The sloping deck of a pool robot's shell carries the pump's outlet. This part covers the deck and holds the outlet grille. Datum: the deck's surface; x from the robot's middle, y toward the lid.

- Deck: 76 mm hole at (16, 0). Four cups, 9.5 mm wide and 7 mm deep, with 3.7 mm holes for screws from below, at (-88, 36), (88, 36), (-42, -30) and (84, -22).
- Grille: 68 mm duct that drops in from above until its 70.8 mm head rests 2.6 mm above the deck. Its two barbs catch under an edge 10 mm below the deck; two keys, 4 mm wide, at x = 16 on its low-y and high-y sides, stop it from turning.
- Lead: leaves the deck at (-77, -30) through an 18 mm grommet that must stay free.
- Room: x ±110, y from -47 to 50, with 33 mm corners at the low-y end.
- The outlet's jet pushes with 8 N; sun and chlorinated water.
- 20,000 a year.

No fastener should show on top, so the cover stands on four bosses that drop into the deck's cups and take 2.9 mm screws from below. The bosses are 7 mm long and reach the cups' floors while the plate lies on the deck.

The plate is 210 x 92 mm and 2.6 mm thick. A collar with a 68.4 mm bore runs down through the deck's hole and ends at 10 mm, where the grille's barbs catch. Its outside, 72.5 mm at most, leaves play in the 76 mm hole, so the screws alone place the cover. Two notches, 4.6 mm wide, take the grille's keys.

An open slot 21 mm wide passes the grommet, so the cover can come off without unthreading the lead. The top has honeycomb cells 1.2 mm deep, over 1.4 mm of remaining wall, or 0.8 mm where they reach over the bosses' screw holes. The pattern skips the cell at (16.8, -39.2), which would leave a wall of only 0.1 mm beside the low-y key notch, too thin to mould. Black ABS suits the cover if carbon black gives the colour, since sun makes unshielded ABS brittle, and everything draws straight up or down, so the mould needs no slides.

The model, in CadQuery:

```python
"""Pump cover."""

import math
import cadquery as cq

DRAFT = 1  # degrees
PILOT = {2.9: 2.3, 3.5: 2.8, 4.2: 3.3}  # cored holes for thread-forming screws
COVER, COVER_T = (-105, 105, -45, 47, 28, 6), 2.6
CELL_PITCH, CELL_AF, CELL_DEPTH = 8.4, 6.6, 1.2
COVER_SCREWS, COVER_BOSS = [(-88, 36), (88, 36), (-42, -30), (84, -22)], 7
PUMP_X = 16
OUTLET_D = 70
DUCT_D = 68
COLLAR_END = -10
LEAD_AT = (-77, -30)


def lean(height, degrees=DRAFT):
    return abs(height) * math.tan(math.radians(degrees))


def turned(*points):
    """A body of revolution about Z through points (r, z)."""
    return cq.Workplane("XZ").polyline(points).close().revolve(360, (0, 0, 0), (0, 1, 0))


def peg(d, root, tip, draft=DRAFT):
    """A drafted pin or core along Z, d across at its tip."""
    return turned((0, root), (d / 2 + lean(tip - root, draft), root), (d / 2, tip), (0, tip))


def pilot(d, mouth, floor):
    """The cored hole for a thread-forming screw, with its lead-in and draft."""
    r, way, taper = PILOT[d] / 2, math.copysign(1, floor - mouth), lean(floor - mouth, 0.55)
    top = r + min(taper / 2, 0.1)
    return turned((0, mouth - 0.2 * way), (r + 0.6, mouth - 0.2 * way), (top, mouth + 0.4 * way), (top - taper, floor), (0, floor))


def inset(shape, by):
    x0, x1, y0, y1, r0, r1 = shape
    return x0 + by, x1 - by, y0 + by, y1 - by, max(r0 - by, 1), max(r1 - by, 1)


def block(x0, x1, y0, y1, z0, z1, draft=DRAFT):
    """A sharp-cornered body with those sizes at z1, which narrows toward z0."""
    by = lean(z1 - z0, draft)
    return (
        cq.Workplane("XY", origin=((x0 + x1) / 2, (y0 + y1) / 2, z0))
        .rect(x1 - x0 - 2 * by, y1 - y0 - 2 * by)
        .workplane(offset=z1 - z0)
        .rect(x1 - x0, y1 - y0)
        .loft(ruled=True)
    )


def slab(shape, z0, z1):
    x0, x1, y0, y1, r0, r1 = shape
    return (
        cq.Workplane("XY", origin=((x0 + x1) / 2, (y0 + y1) / 2, z0))
        .rect(x1 - x0, y1 - y0)
        .extrude(z1 - z0)
        .edges("|Z and <Y")
        .fillet(r0)
        .edges("|Z and >Y")
        .fillet(r1)
    )


def cells():
    """Centres of the honeycomb's cells."""
    _, x1, y0, y1, r, _ = inset(COVER, CELL_AF / 2 + 2.5)
    rise = CELL_PITCH * math.sqrt(3) / 2
    grid = [((i + j % 2 / 2) * CELL_PITCH, y0 + j * rise) for j in range(int((y1 - y0) / rise) + 1) for i in range(-14, 14)]
    inside = lambda x, y: abs(x) <= x1 and math.hypot(max(abs(x) - x1 + r, 0), max(y0 + r - y, 0)) <= r
    free = lambda x, y: math.hypot(x - PUMP_X, y) > OUTLET_D / 2 + 3.5 and math.hypot(x - LEAD_AT[0], max(y - LEAD_AT[1], 0)) > 15.5
    walled = lambda x, y: abs(x - PUMP_X) > 5 or abs(y) > 40  # keeps a wall beside the notches for the grille's keys
    return [p for p in grid if inside(*p) and free(*p) and walled(*p)]


cover = (
    slab(COVER, 0, COVER_T)
    .union(peg(DUCT_D + 4.2, 0, COLLAR_END).translate((PUMP_X, 0, 0)))
    .cut(peg(DUCT_D + 0.4, COVER_T + 1, COLLAR_END - 1, 0.5).translate((PUMP_X, 0, 0)))
    .cut(block(PUMP_X - 2.3, PUMP_X + 2.3, -DUCT_D / 2 - 1.3, DUCT_D / 2 + 1.3, 0.1, COVER_T + 1))  # for the grille's keys
)
for x, y in COVER_SCREWS:
    cover = cover.union(peg(6, 0, -COVER_BOSS).translate((x, y, 0)))
    cover = cover.cut(pilot(2.9, -COVER_BOSS, 0.6).translate((x, y, 0)))
cover = cover.cut(slab((LEAD_AT[0] - 10.5, LEAD_AT[0] + 10.5, -70, LEAD_AT[1] + 10.5, 1, 10.4), -1, 5))

# local x runs along +Y, so that the cells have a corner on +Y
honeycomb = (
    cq.Workplane(cq.Plane((0, 0, COVER_T), (0, 1, 0), (0, 0, 1)))
    .pushPoints([(y, -x) for x, y in cells()])
    .polygon(6, CELL_AF / math.cos(math.radians(30)))
    .extrude(-CELL_DEPTH)
)

result = cover.cut(honeycomb)
```
